This part hangs a gear motor, with a wheel on its shaft, under a robot's deck. We need 4,000 a year.

Measure from the shaft's axis and the motor's face. The gearbox is 37 mm across and centred 7 mm above the shaft. Round the shaft is a boss 12 mm across and 6 mm high. Six M3 threads, 3 mm deep, lie on a 31 mm circle round the gearbox's centre, the first 30 degrees above horizontal. The deck's underside is 34 mm above the shaft. Its 3.4 mm holes lie 7.5, 19.5, 31.5 and 43.5 mm behind the motor's face, 15.5 mm to either side of the shaft.

The wheel pushes up with 22 N, 34.5 mm in front of the face, and the floor pushes sideways along the shaft with 12 N, 40 mm below it. Nothing may reach lower than 20 mm below the shaft. A coupling starts 10 mm in front of the face. Dry rooms.

An angle with one bend does the job: the motor bolts to the upright leg and the foot bolts under the deck. It is laser cut from 2 mm steel S355, bent and painted black.

The two loads can add up to 1.6 N m at the bend. Over a 40 x 2 mm section that is 60 MPa, far below yield, so no gusset is needed. An M3 x 5 screw through 2 mm of plate uses the full 3 mm of motor thread.

Four of the six motor threads are used. The boss passes through a 12.5 mm hole. The leg's lower end is rounded at 20 mm about the gearbox's centre, so it reaches only 13 mm below the shaft. The foot is bolted at 7.5 and 31.5 mm behind the face, which spreads the bolts against the tipping load and keeps the near holes clear of the 2 mm inner bend radius.

The model, in FreeCAD:

```python
"""Motor bracket. Origin on the shaft's axis in the motor's seat; y is up, z points to the wheel."""

import FreeCAD as App
import Part
from FreeCAD import Vector
from math import cos, radians, sin

M3_CLEAR = 3.4
GRID_X, GRID_PITCH, GRID_ROWS = 43, 12, 31
MOTOR_FACE_X = 68.5
SHAFT_OFF = 7
MOTOR_RING = 31
MOTOR_SCREWS = [(MOTOR_RING / 2 * cos(radians(a)), SHAFT_OFF + MOTOR_RING / 2 * sin(radians(a))) for a in (30, 150, 210, 330)]
BRACKET_T, BRACKET_R, BRACKET_W, BRACKET_FOOT, AXLE_DROP, BOSS_HOLE_D = 2, 2, 40, 36, 34, 12.5
BRACKET_BOLTS = [(x, y) for x in (GRID_X - GRID_PITCH / 2, GRID_X + 1.5 * GRID_PITCH) for y in (-GRID_ROWS / 2, GRID_ROWS / 2)]


def edge_at(shape, x, y, z):
    return min(shape.Edges, key=lambda e: e.CenterOfMass.distanceToPoint(Vector(x, y, z)))


profile = [(0, SHAFT_OFF), (BRACKET_T, SHAFT_OFF), (BRACKET_T, AXLE_DROP), (-BRACKET_FOOT, AXLE_DROP),
           (-BRACKET_FOOT, AXLE_DROP - BRACKET_T), (0, AXLE_DROP - BRACKET_T)]
points = [Vector(-BRACKET_W / 2, y, z) for z, y in profile]
bracket = Part.Face(Part.makePolygon(points + points[:1])).extrude(Vector(BRACKET_W, 0, 0))
bracket = bracket.makeFillet(BRACKET_R, [edge_at(bracket, 0, AXLE_DROP - BRACKET_T, 0)])
bracket = bracket.makeFillet(BRACKET_R + BRACKET_T, [edge_at(bracket, 0, AXLE_DROP, BRACKET_T)])
bracket = bracket.makeFillet(BRACKET_R, [edge_at(bracket, x, AXLE_DROP - BRACKET_T / 2, -BRACKET_FOOT)
                                         for x in (-BRACKET_W / 2, BRACKET_W / 2)])
bracket = bracket.fuse(Part.makeCylinder(BRACKET_W / 2, BRACKET_T, Vector(0, SHAFT_OFF, 0))).removeSplitter()

holes = [Part.makeCylinder(BOSS_HOLE_D / 2, BRACKET_T)]
holes += [Part.makeCylinder(M3_CLEAR / 2, BRACKET_T, Vector(x, y, 0)) for x, y in MOTOR_SCREWS]
holes += [Part.makeCylinder(M3_CLEAR / 2, BRACKET_T, Vector(y, AXLE_DROP - BRACKET_T, x - MOTOR_FACE_X), Vector(0, 1, 0))
          for x, y in BRACKET_BOLTS]
bracket = bracket.cut(holes)

result = bracket
Part.show(result)
```
